The top half of a drone battery is also part of the drone's back. Datum: midline, front end, rim of the lower case; z up.

- Case rim: 1.1 mm wall, 63 mm wide to y 57.5, then 59.9 mm to y 88. The aircraft's own side walls continue the 63 mm width there.
- Covers to match: in front, sides 3.5 mm high and a top at 12 mm; behind, 8.5 and 15 mm. The top's edges lie 21 mm from the midline.
- Cells, 47 mm wide, reach z 6.8 and may swell by 2.4 mm in the middle. They hold 51 Wh: fire-resistant, closed for life.
- Two latches in the case, y 27, have back faces 28.6 mm from the midline and tops at z -7.4. The lid must stop them after 1.2 mm of inward travel and keep them from lifting.
- Behind each latch a case wall, outer face 24.8 mm from the midline, reaches z -9. The case floor is at z -17.2.
- Thumb force 20 N. 10,000 a year.

The lid finishes two jobs that the open case can't do: it completes the aircraft's back and it traps the latches. I mould it in PC-ABS V0, flame-rated and fit for welding to a case of the same plastic.

The skin is 1.1 mm thick and runs straight between the two neighbouring sections. Over the middle of the cells it leaves 4 mm or more, against 2.4 mm of swelling; at their front corners, which swell least, it leaves 1.8 mm. Outside it stays 63 mm wide over its whole length. Inside it follows the case's step, so the weld seam has plastic above it all round.

Four short ribs near the ends locate the lid in the case. Four long ones, 1.4 mm thick at the roof and tapering to 1.0 mm at the foot, reach down behind the latches, 6 mm to each side of each latch's centre. Their edges stand 27.4 mm from the midline, which stops the latch after 1.2 mm. They lie 0.1 mm from the case's inner wall, so that wall backs them against the thumb. A shoulder 0.1 mm above each latch keeps it down.

The model, in CadQuery:

```python
"""Battery lid, in the aircraft's coordinates: the brief's datum lies at y = -21.9, z = 45."""

import math
import cadquery as cq

SIDES = (1, -1)
WALL = 1.3
DRAFT = 0.8
REAR_FOOT = 29
BARREL_H = 11.6
LUG_GAP = 0.2
UPPER_LUG = 4.2
HALF = 31.5
RIM = REAR_FOOT + BARREL_H + LUG_GAP + UPPER_LUG
FLOOR_TOP = 26.7
BAY_FRONT, BAY_REAR, NOTCH_END = -22, 66.5, 33
BACK_HALF, BACK = 21, [(BAY_FRONT, 48.5, 57), (BAY_REAR, 53.5, 60)]  # y, top of the side wall, top of the back
LATCH_Y = 5
LATCH_TRAVEL = 1.2
LATCH_FACE, LATCH_T, LATCH_RIB, LATCH_TOP, LATCH_STOP_Y = 29.9, 1.3, 23.7, 37.6, 6


def slope(degrees):
    return math.tan(math.radians(degrees))


def both(half):
    """A closed outline from its +x half."""
    return [*half, *[(-p[0], *p[1:]) for p in reversed(half)]]


def flip(points, side):
    return points if side > 0 else [(-p[0], *p[1:]) for p in reversed(points)]


def rect(x0, x1, y0, y1, r=0):
    return [(x0, y0, r), (x1, y0, r), (x1, y1, r), (x0, y1, r)]


def pad(x, y, w, l):
    return rect(x - w / 2, x + w / 2, y - l / 2, y + l / 2)


def corners(points):
    """Each corner (x, y, radius) of an outline, with the directions that lead into it and out of it."""
    spots = [cq.Vector(p[0], p[1]) for p in points]
    for k, p in enumerate(points):
        into = (spots[k] - spots[k - 1]).normalized()
        out = (spots[(k + 1) % len(spots)] - spots[k]).normalized()
        yield spots[k], p[2] if len(p) > 2 else 0, into, out


def inset(points, by):
    """An outline that runs against the clock, moved inward."""
    moved = []
    for p, r, a, b in corners(points):
        q = p + cq.Vector(-a.y - b.y, a.x + b.x) * (by / (1 + a.dot(b)))
        moved.append((q.x, q.y, r and max(r - math.copysign(1, a.cross(b).z) * by, 0.2)))
    return moved


def outline(points, plane="XY", at=0):
    """A closed wire from corners (x, y) or (x, y, radius)."""
    sketch = cq.Workplane(plane).workplane(offset=at)
    for k, (p, r, a, b) in enumerate(corners(points)):
        turn = a.getAngle(b) / 2
        reach = r * math.tan(turn)
        start = p - a * reach
        sketch = sketch.lineTo(start.x, start.y) if k else sketch.moveTo(start.x, start.y)
        if r:
            middle = p + (b - a).normalized() * (r / math.cos(turn) - r)
            sketch = sketch.threePointArc(middle, p + b * reach)
    return sketch.close()


def loft(sections):
    return cq.Workplane(obj=cq.Solid.makeLoft([s.val() for s in sections], True))


def prism(points, start, end, draft=DRAFT):
    """A wall that narrows from start to end."""
    return loft([outline(points, at=start), outline(inset(points, abs(end - start) * slope(draft)), at=end)])


def across(points, reach=70):
    """A side view (y, z) drawn out to both sides."""
    return outline(points, "YZ").extrude(reach, both=True)


def back_section(y, edge, top, wall):
    """The chamfered section of the back at y."""
    foot = RIM - wall - 0.5 * bool(wall)
    half = [(HALF, foot), (HALF - (edge - foot) * slope(1.5), edge, 2.5), (BACK_HALF, top, 5)]
    return outline(inset(both(half), wall), "XZ", -y)


CASE_FOOT, CASE_WALL = FLOOR_TOP, 1.1
CASE_FLOOR = CASE_FOOT + CASE_WALL
BATTERY_FRONT, BATTERY_REAR = BAY_FRONT + 0.1, BAY_REAR - 0.45
CASE_NARROW = HALF - WALL - 0.25


def case_skin(wall=0):
    top, low = RIM + bool(wall), CASE_FOOT + wall
    return (
        prism(inset(rect(-HALF, HALF, BATTERY_FRONT, 60), wall), top, low)
        .intersect(across([(-30, 20), (NOTCH_END - 1.35 - wall, 20), (NOTCH_END + 3.35 - wall, 50), (-30, 50)]))
        .union(prism(inset(rect(-CASE_NARROW, CASE_NARROW, 20, BATTERY_REAR, 0.5), wall), top, low))
    )


def lid_skin(wall=0):
    # Inside, the wall follows the case's rim, so that the seam runs all round
    step, narrow = NOTCH_END + 2.55 - wall, CASE_NARROW - wall
    if wall:
        rear = [(40, step), (narrow, step), (narrow, BATTERY_REAR - wall)]
    else:
        rear = [(40, BATTERY_REAR)]
    plan = both([(40, BATTERY_FRONT + wall), *rear])
    return loft([back_section(*station, wall) for station in BACK]).intersect(prism(plan, RIM - 1, 62))


def make_battery_lid():
    lid = lid_skin().cut(lid_skin(CASE_WALL))
    # Ribs that locate it in the case; the long ones also guide and stop the latches
    wall, stop = case_skin().cut(case_skin(CASE_WALL + 0.05)), LATCH_FACE - LATCH_T - LATCH_TRAVEL
    ribs = [
        prism(pad(s * 26, y, 1.2, 2.2), 58, RIM - 0.9)
        for s in SIDES
        for y in (BATTERY_FRONT + 1.5, BATTERY_REAR - 1.5)
    ]
    for side in SIDES:
        profile = flip(
            [
                (LATCH_RIB + 1.2, CASE_FLOOR + 1),
                (stop - 0.25, CASE_FLOOR + 1),
                (stop - 0.07, CASE_FLOOR + 1.6),
                (stop + 0.01, LATCH_TOP + 0.1),
                (HALF - 0.6, LATCH_TOP + 0.1),
                (HALF - 0.6, 58),
                (LATCH_RIB + 0.9, 58),
            ],
            side,
        )
        for y in (LATCH_Y - LATCH_STOP_Y, LATCH_Y + LATCH_STOP_Y):
            rib = outline(profile, "XZ", -y - 1).extrude(2)
            ribs.append(rib.intersect(prism(pad(0, y, 70, 1.5), 58, CASE_FLOOR, 0.5)))
    room = lid_skin(CASE_WALL / 2).union(case_skin(CASE_WALL / 2))
    for rib in ribs:
        lid = lid.union(rib.intersect(room).cut(wall))
    return lid


result = make_battery_lid()
```
